Glass tape wound round a rotor holds its magnets, and the tape's edges must not lift or fray. One ring at each end traps them. Datum: the end of the rotor's core, z outward.
- An aluminium end plate, 8 mm long, stands on the core. From z 5.5 to its end it has a land of 72.09 mm diameter, chamfered at the end.
- The tape comes down a slope and lies at 72.0 mm outside diameter from z 2.5 to 4.5. Over the magnets it is 74.8 mm across.
- The stator's bore is 76 mm; keep at least 0.5 mm clear a side.
- 4,000 rpm, up to 130 °C. The ring must stay tight without screws.
- 6,000 a year.

Tightness without screws calls for a shrink fit. The ring is 6061-T6, turned and parted from tube. It expands like the aluminium end plate, so heat doesn't loosen it.

The bore is 72.0 mm on a land of 72.09. If the plate didn't yield at all, the ring would see 0.09/72 x 70,000 = 88 MPa, well within the alloy. Warming it some 55 °C above the plate takes up the interference; a little more lets it drop on.

At 5 mm long it covers z 3 to 8. That is the whole land and the last 1.5 mm of tape, whose outside matches the bore. The inner edge of the bore is chamfered, 0.3 x 0.5 mm, so that it rides over the tape and doesn't cut it.

The outside is 74.8 mm, flush with the tape over the magnets, and keeps 0.6 mm clear of the stator. The wall is 1.4 mm.

The part in build123d (millimetres):

```python
"""Wrap ring. Here z runs outward from the ring's inner end, which lies 3 mm out from the end of the core."""

from build123d import *

LEAD = 0.5  # lead-in chamfers
CORE_R = 30
MAGNET_T = 7
MAGNET_R = CORE_R + MAGNET_T
WRAP_T = 0.4
RING_SEAT_R = 36
RING_L = 5
RING_BORE = [(RING_SEAT_R + 0.3, 0), (RING_SEAT_R, LEAD), (RING_SEAT_R, RING_L)]


def rounded(corners, plane=Plane.XY):
    """A polygon; a third number rounds that corner."""
    with BuildSketch(plane) as sketch:
        with BuildLine():
            Polyline(*[corner[:2] for corner in corners], close=True)
        make_face()
        for x, y, radius in (corner for corner in corners if len(corner) == 3):
            fillet(sketch.vertices().sort_by_distance((x, y, 0))[0], radius)
    return sketch.sketch


def turned(corners, mode=Mode.ADD):
    revolve(rounded(corners, Plane.XZ), Axis.Z, mode=mode)


with BuildPart() as piece:
    turned([(MAGNET_R + WRAP_T, 0), *RING_BORE, (MAGNET_R + WRAP_T, RING_L)])

result = piece.part
```
